- Forms the bearing end of a tubular shaft, on the side away from its drive.
- Datum: the tube's end face; outward is positive.
- Tube: 40 mm outside, 24 mm bore. An 8 mm spring pin crosses it at −19.5 mm.
- Plastic bush: 25.2 mm bore, from +0.5 to +14.5 mm, with a 44 mm outer flange.
- The stub must keep the shaft from drifting inward through the bush.
- Radial load about 2.1 kN on average, while a shock absorber close to this end brakes the stroke. No drive torque passes here.
- The shaft swings 56°, quickly but seldom.
- It is inserted from outside, after the tube is in the frame.
- Indoor use; 2,000 a year.

With no torque to pass, this end needs only a spigot, a journal and a collar, all turned in C45 from one bar.

The spigot is 23.7 mm in diameter, which enters the 24 mm bore freely after plating. It is 40 mm long, with the 8 mm cross hole at mid-length, so there is about 16 mm of metal on either side of the pin.

The journal is 24.94 mm and runs with 0.26 mm of play. At 14.5 mm long it exceeds the bush by 0.5 mm, so the bush is not pinched. Bending is small: 2,100 N × 7.5 mm from bush centre to tube end is 16 N·m, or 16,000/1,307 = 12 MPa.

The 35 mm collar, 6 mm thick, bears on the bush's flange and stops inward drift.

The part in FreeCAD (millimetres):

```python
"""Idle stub.

z = 0 is the spigot's inner end and z runs outward; the tube's end face, the brief's datum, lies at z = 39.5.
"""

from math import cos, radians, sin

import FreeCAD as App
import Part
from FreeCAD import Vector

PLAY, RUN, EDGE = 0.3, 0.06, 0.5  # play of the spigot in the tube, journal's undersize below SHAFT_D, chamfer of turned ends
TUBE_BORE = 24
SHAFT_D = 25
STUB_PIN_Y = 279
DROOP = 25
CRANK_ANGLE = 70

STUB_Y = 259
IDLE_STUB = [(TUBE_BORE - PLAY, 40), (SHAFT_D - RUN, 14.5), (35, 6)]


def profile(steps, edges=(EDGE, EDGE)):
    """The outside of a stepped shaft as (radius, z), with a chamfer at each end."""
    points, z = [], 0
    for d, length in steps:
        points += [(d / 2, z), (d / 2, z + length)]
        z += length
    (first, _), (last, _), (a, b) = points[0], points[-1], edges
    return [(first - a, 0), (first, a), *points[1:-1], (last, z - b), (last - b, z)]


def revolved(points):
    corners = [(0, points[0][1]), *points, (0, points[-1][1])]
    wire = Part.makePolygon([Vector(r, 0, z) for r, z in corners + corners[:1]])
    return Part.Face(wire).revolve(Vector(0, 0, 0), Vector(0, 0, 1), 360)


def cross_hole(d, z, across, angle=0):
    out = Vector(cos(radians(angle)), sin(radians(angle)), 0)
    return Part.makeCylinder(d / 2, across, out * (across / 2) + Vector(0, 0, z), out * -1)


STUB_HOLE = cross_hole(8, STUB_PIN_Y - STUB_Y, SHAFT_D, DROOP + 90 - CRANK_ANGLE)

result = revolved(profile(IDLE_STUB)).cut(STUB_HOLE)
Part.show(result)
```
